This sheet closes the rear of a slope mower's body and frames its hinged lid.

- It lies on two hoops of 30 mm square tube, with outer faces 792 mm apart. Datum: the line where their straight top starts to bend down. The bend has an outside radius of 117 mm and turns 130 degrees; a straight end follows. From 442 mm ahead of the datum the hoops also bend down toward the front, by 25 degrees at the same radius.
- Lid: 716 mm wide, from 122.5 to 490 mm ahead of the datum. Its hinge pins lie 120 mm ahead.
- Three hinges, at the middle and 298 mm to each side. Each has two M5 screws, 42 mm apart and 17 mm behind the pins.
- It carries an emergency stop (22 mm hole size), an antenna (M8) and a key switch (19 mm), all in easy reach from behind.
- Fixed to the hoops with 4.8 mm tapping screws, removable.
- Rain, and knocks from branches. A gutter fixed to the hoops under the hinges catches what runs in through the gap behind the lid.
- 300 a year.

The hoops already have the shape, so the cover only has to follow them. One sheet of 1.5 mm DC01 is laser-cut with all its holes, folded near the tips of its arms and rolled to an inside radius of 117 mm through 130 degrees, with a 30 mm flat at the end. Rolling needs no press tool, and the curve stiffens the sheet against knocks.

It is 790 mm wide, 1 mm inside the hoops' outer faces on each side. Two arms, 34 mm wide, run forward beside the lid with 3 mm of gap and cover the hoops to 3 mm short of the lid's front edge. Straight arms that reach this edge would leave the hoops where these bend down toward the front: their last 48 mm would end 10 mm above them, as edges that catch branches. So each arm has a 25 degree fold downward, 468 mm ahead of the datum, with 20 mm of sheet beyond it. Its tip ends on the hoop, 2 mm behind the hood's rear edge. Behind the lid the sheet starts 117.5 mm ahead of the bend, just clear of the hinge pins.

Three screws along each side and one at each lower corner hold it, eight in all. The stop button sits in the middle, 30 mm ahead of the bend, where the roll backs the sheet against a hard slap. Antenna and key switch are well off to one side, so a hand reaching for the stop doesn't meet them.

The model, in build123d:

```python
"""Tail cover. z = 0 lies on the hoops; its two arms run forward beside the lid and fold down with the hoops, and it is rolled down round the rear."""

import math
from build123d import *

SKIN = 1.52
CLEAR = {3: 3.2, 5: 5.5, 6: 6.6, 8: 9, 10: 11, 12: 13, 16: 17}
TAPPING_CLEAR = 5.5
RAIL_IN = 366
RAIL_TOP = 320
HOOP_W = 30
HOOP_R = 102
HOOP_FRONT_L = 549
HOOP_REAR_L = 442
HOOD_SLOPE, TAIL_SLOPE, TAIL_WRAP = 15, 10, 130
HOOP_X = RAIL_IN + HOOP_W / 2
HOOP_OUT = HOOP_R + HOOP_W / 2
NOSE_AT = (-31, RAIL_TOP + HOOP_OUT)
HOOD_HALF = 395
TAIL_SCREWS = (-425, -275, -60)
ARM_FOLD, ARM_TIP = -468, 20  # the tip stays clear of the hood's rear edge
HINGE_V = -120
LID_GAP = 2.5
LID_HALF = 358
HINGE_X = (298, 0, -298)
HINGE_SCREW = (21, 17)
STOP_AT, ANTENNA_AT, KEY_AT = (0, -30), (-130, -42), (-328, -26)
SIDES = (1, -1)
ON = (Align.CENTER, Align.CENTER, Align.MIN)
CUT = Mode.SUBTRACT


def polar(centre, radius, angle):
    return (centre[0] + radius * math.cos(math.radians(angle)), centre[1] + radius * math.sin(math.radians(angle)))


APEX_AT = polar(NOSE_AT, HOOP_FRONT_L, HOOD_SLOPE)
TAIL_AT = polar(APEX_AT, HOOP_REAR_L, -TAIL_SLOPE)
TAIL = Location((0, *polar(TAIL_AT, HOOP_OUT, 90 - TAIL_SLOPE)), (-TAIL_SLOPE, 0, 0))
TAIL_FOOT = TAIL * Pos(0, 0, -HOOP_OUT) * Rot(-TAIL_WRAP, 0, 0) * Pos(0, 15, HOOP_OUT)


def outline(corners):
    """A face through corners (x, y) or (x, y, radius)."""
    if sum(a[0] * b[1] - a[1] * b[0] for a, b in zip(corners, corners[1:] + corners[:1])) < 0:
        corners = corners[::-1]
    arcs, ends = [], []
    for before, corner, after in zip(corners[-1:] + corners[:-1], corners, corners[1:] + corners[:1]):
        point, radius = Vector(corner[:2]), sum(corner[2:])
        a, b = (Vector(before[:2]) - point).normalized(), (Vector(after[:2]) - point).normalized()
        half = math.radians(a.get_angle(b)) / 2
        ends.append([point + way * (radius / math.tan(half)) for way in (a, b)])
        crown = point + (a + b).normalized() * (radius / math.sin(half) - radius) if radius else None
        arcs.append([Edge.make_three_point_arc(ends[-1][0], crown, ends[-1][1])] if radius else [])
    return Face(Wire([e for arc, one, two in zip(arcs, ends, ends[1:] + ends[:1]) for e in (*arc, Edge.make_line(one[1], two[0]))]))


def mirrored(half):
    """Corners on one side of the y axis, followed by their mirror images."""
    return half + [(-p[0], *p[1:]) for p in half[::-1]]


def holes(points, d):
    """Round holes in the sketch that is open."""
    with Locations(*points):
        Circle(d / 2, mode=CUT)


edge, drop = HINGE_V + LID_GAP, HOOD_SLOPE + TAIL_SLOPE
with BuildPart() as tail:
    with BuildSketch():
        add(outline(mirrored([(HOOD_HALF, 0), (HOOD_HALF, ARM_FOLD), (LID_HALF + 3, ARM_FOLD), (LID_HALF + 3, edge, 2)])))
        holes([(s * HOOP_X, v) for s in SIDES for v in TAIL_SCREWS], TAPPING_CLEAR)
        holes([(x + s * HINGE_SCREW[0], HINGE_V + HINGE_SCREW[1]) for x in HINGE_X for s in SIDES], CLEAR[5])
        for place, d in ((STOP_AT, 22.5), (ANTENNA_AT, CLEAR[8]), (KEY_AT, 19.5)):
            holes([place], d)
    extrude(amount=SKIN)
    revolve(tail.faces().sort_by(Axis.Y)[-1], Axis((0, 0, -HOOP_OUT), (-1, 0, 0)), TAIL_WRAP)
    # Each arm folds down with an inside radius of SKIN, and its tip ends on the hoop
    for end in tail.faces().sort_by(Axis.Y)[:2]:
        revolve(end, Axis((0, ARM_FOLD, -SKIN), (1, 0, 0)), drop)
    with BuildSketch(Plane(Pos(0, ARM_FOLD, -SKIN) * Rot(drop, 0, 0) * Pos(0, 0, SKIN))):
        for s in SIDES:
            add(outline([(s * HOOD_HALF, 0), (s * HOOD_HALF, -ARM_TIP, 2), (s * (LID_HALF + 3), -ARM_TIP, 2), (s * (LID_HALF + 3), 0)]))
    extrude(amount=SKIN)
    with Locations(TAIL.inverse() * TAIL_FOOT):
        Box(2 * HOOD_HALF, 30, SKIN, align=ON)
        with Locations(*[(s * HOOP_X, 0) for s in SIDES]):
            Hole(TAPPING_CLEAR / 2, 2 * SKIN)

result = tail.part
```
